Four columns carry the upper deck of a robot's base above its electrics deck, which makes 1,200 a year. Measured up from the top face of the electrics deck, the upper deck's underside lies at 190 mm and is held by an M8 x 20 screw through its 5 mm plate; below, the electrics deck is 3 mm thick with a 9 mm hole, and under it stands another column with an M8 thread 18 deep. Each column takes about 200 N in compression or 65 N in tension as the mast above pitches. Electrical parts stand close by, so nothing may be more than 22 mm across, and the place is dry.

One piece has to clamp the electrics deck and hold up the next. An M8 stud at the foot does the first job: it is 16 long, passes the 3 mm deck and reaches 13 mm into the column below, so no separate screw is needed there. The top end has an M8 thread 18 deep for the deck screw, which enters 15 mm.

The load is small. Compression passes through the shoulders, and 65 N of tension on the stud's 6.2 mm relief is 65 / 30 = 2 MPa. The 16 mm diameter comes from the shoulders instead: it leaves a ring of 3 mm around the 9 mm deck hole, and still fits between the electrical parts.

Aluminium 6061 bar turns quickly and needs no coating indoors. A round column offers a spanner no grip, so a 5 mm cross hole, 25 above the lower shoulder, takes a tommy bar. The 16 mm body has 0.5 mm chamfers at both ends, and the stud's tip has 1 mm.

CAD program (FreeCAD, mm):

```python
"""Upper pillar, drawn upside down: z = 0 is its upper end, under the upper deck, and the stud for the electrics deck points up."""

import FreeCAD as App
import Part
from FreeCAD import Vector

PILLAR_D = 16
UPPER_PILLAR = 190
PILLAR_STUD = 16
PILLAR_THREAD = 18
TOMMY_Z = 25
TOMMY_D = 5
EDGE = 0.5


def make_turned(outline, bores=()):
    """A piece turned about z. outline: (diameter, z) from its foot to its top; bores: (diameter, from, to)."""
    points = [Vector(0, 0, outline[0][1])]
    points += [Vector(d / 2, 0, z) for d, z in outline]
    points += [Vector(0, 0, outline[-1][1]), points[0]]
    profile = Part.Face(Part.makePolygon(points))
    p = profile.revolve(Vector(0, 0, 0), Vector(0, 0, 1), 360)
    for d, low, high in bores:
        p = p.cut(Part.makeCylinder(d / 2, high - low, Vector(0, 0, low)))
    return p


def barrel(d, low, high, edges=(EDGE, EDGE)):
    """One diameter of an outline, with a chamfer at either end."""
    return ([(d - 2 * edges[0], low)] * bool(edges[0]) + [(d, low + edges[0]), (d, high - edges[1])] + [(d - 2 * edges[1], high)] * bool(edges[1]))


RELIEF_D = {6: 4.6, 8: 6.2}
RELIEF_W = 2
TAP_DRILL = {3: 2.5, 4: 3.3, 5: 4.2, 6: 5, 8: 6.8}
DRILLED_DEEPER = 4


def stud(thread, low, length):
    """A threaded end above a shoulder, with its relief."""
    return [(RELIEF_D[thread], low), (RELIEF_D[thread], low + RELIEF_W)] + barrel(thread, low + RELIEF_W, low + length, (0, 1))


def tapped(thread, face, depth, way):
    """The bores of a blind tapped hole that goes from face toward way."""
    return [(d, *sorted((face, face + way * length))) for d, length in ((thread, depth), (TAP_DRILL[thread], depth + DRILLED_DEEPER))]


UPPER_PILLAR_OUTLINE = barrel(PILLAR_D, 0, UPPER_PILLAR) + stud(8, UPPER_PILLAR, PILLAR_STUD)

p = make_turned(UPPER_PILLAR_OUTLINE, tapped(8, 0, PILLAR_THREAD, 1))
p = p.cut(Part.makeCylinder(TOMMY_D / 2, PILLAR_D + 2, Vector(-(PILLAR_D + 2) / 2, 0, UPPER_PILLAR - TOMMY_Z), Vector(1, 0, 0)))  # for a tommy bar

result = p
Part.show(result)
```
